- Joins a drone's leg to its skid. Datum: where their axes meet; z up the leg, y along the skid, x across both.
- Both are aluminium tubes, 19.05 mm outside with a 1.2 mm wall. The skid runs through; the leg ends at z = 12.5.
- Each tube has a 3.4 mm cross hole along x: the skid at z = 0, the leg at z = 29. The fasteners are M3 x 30 screws with locknuts.
- In use the leg leans 21 degrees from upright.
- Worst landing: 245 N upward from the ground, so 229 N along the leg and 88 N across it.
- Room: a foam sleeve on the skid begins 20 mm from the leg's axis, and a sheet round the leg begins at z = 46. The ground is 19 mm below the skid's axis.
- Mud, water, pesticide.
- 4,000 a year.

Two tubes must meet without welding, so that a bent leg can be changed in the field. A moulded tee in glass-filled nylon does it and doesn't corrode against them. The mould parts through both axes, with a side core in each of the three mouths.

The skid's barrel is 30 mm long and the leg's socket reaches z = 42, which holds 29.5 mm of leg and stays inside the room on every side. Walls are about 3 mm. The 88 N across the leg makes 3.7 N m at the socket's mouth.

The socket is slit 1.6 mm wide from its mouth, in the plane square to the screw. Tightening that screw closes the socket on the leg and takes up the core's draft. Round bosses give head and nut flat seats, and the heads sink in by 1 mm.

CAD program (FreeCAD, mm):

```python
"""Skid tee. z runs up the leg and y along the skid."""

import math
import FreeCAD as App
import Part
from FreeCAD import Vector

DRAFT = 1
CORE_DRAFT = 0.6
M3_CLEAR = 3.4
LEG_D = 19.05
TEE_FLOOR, TEE_BOLT, TEE_TOP, TEE_HALF = 12.5, 29, 42, 15
SOCKET_D, BOLT_SEAT, HEAD_SEAT, HEAD_BORE, SLIT = 25.6, 13, 12, 6, 1.6


def slope(angle):
    return math.tan(math.radians(angle))


def oblong(x0, x1, y0, y1, z):
    return Part.makePolygon([Vector(x0, y0, z), Vector(x1, y0, z), Vector(x1, y1, z), Vector(x0, y1, z), Vector(x0, y0, z)])


def drafted(x0, x1, y0, y1, z0, z1, draft=CORE_DRAFT):
    """A prism that has the outline at z0 and narrows toward z1."""
    by = abs(z1 - z0) * slope(draft)
    return Part.makeLoft([oblong(x0, x1, y0, y1, z0), oblong(x0 + by, x1 - by, y0 + by, y1 - by, z1)], True, True)


def rod(start, end, d, draft=0):
    """A round pin of diameter d at its start, narrowing toward its end by the draft."""
    start = Vector(*start)
    way = Vector(*end) - start
    if draft:
        return Part.makeCone(d / 2, d / 2 - way.Length * slope(draft), way.Length, start, way)
    return Part.makeCylinder(d / 2, way.Length, start, way)


def slit(mouth, end, start=-SOCKET_D):
    """Parts a leg's socket from y = start, so that its cross bolt clamps the leg."""
    return drafted(-SLIT / 2, SLIT / 2, start, SOCKET_D, mouth, end)


def tee_bores():
    """The leg's socket, cored out down to the skid's barrel, and the two halves of that barrel's bore."""
    coring = rod((0, 0, TEE_FLOOR), (0, 0, 0), LEG_D - 1.8, DRAFT).cut(rod((0, -TEE_HALF, 0), (0, TEE_HALF, 0), SOCKET_D - 1.4))
    socket = rod((0, 0, TEE_FLOOR), (0, 0, TEE_TOP), LEG_D + 0.06, -CORE_DRAFT).multiFuse([coring, slit(TEE_TOP, TEE_FLOOR + 3)])
    return [socket, *[rod((0, 0, 0), (0, y, 0), LEG_D + 0.06, -CORE_DRAFT) for y in (TEE_HALF, -TEE_HALF)]]


tee = rod((0, -TEE_HALF, 0), (0, TEE_HALF, 0), SOCKET_D).fuse(rod((0, 0, 0), (0, 0, TEE_TOP), SOCKET_D - 0.4))
tee = tee.multiFuse([rod((0, 0, z), (x, 0, z), 9, DRAFT) for x in (-BOLT_SEAT, BOLT_SEAT) for z in (0, TEE_BOLT)]).removeSplitter()
for bore in tee_bores():
    tee = tee.cut(bore)
for x, d in ((-20, M3_CLEAR), (HEAD_SEAT, HEAD_BORE)):
    for z in (0, TEE_BOLT):
        tee = tee.cut(rod((x, 0, z), (20, 0, z), d))

result = tee.removeSplitter()
Part.show(result)
```
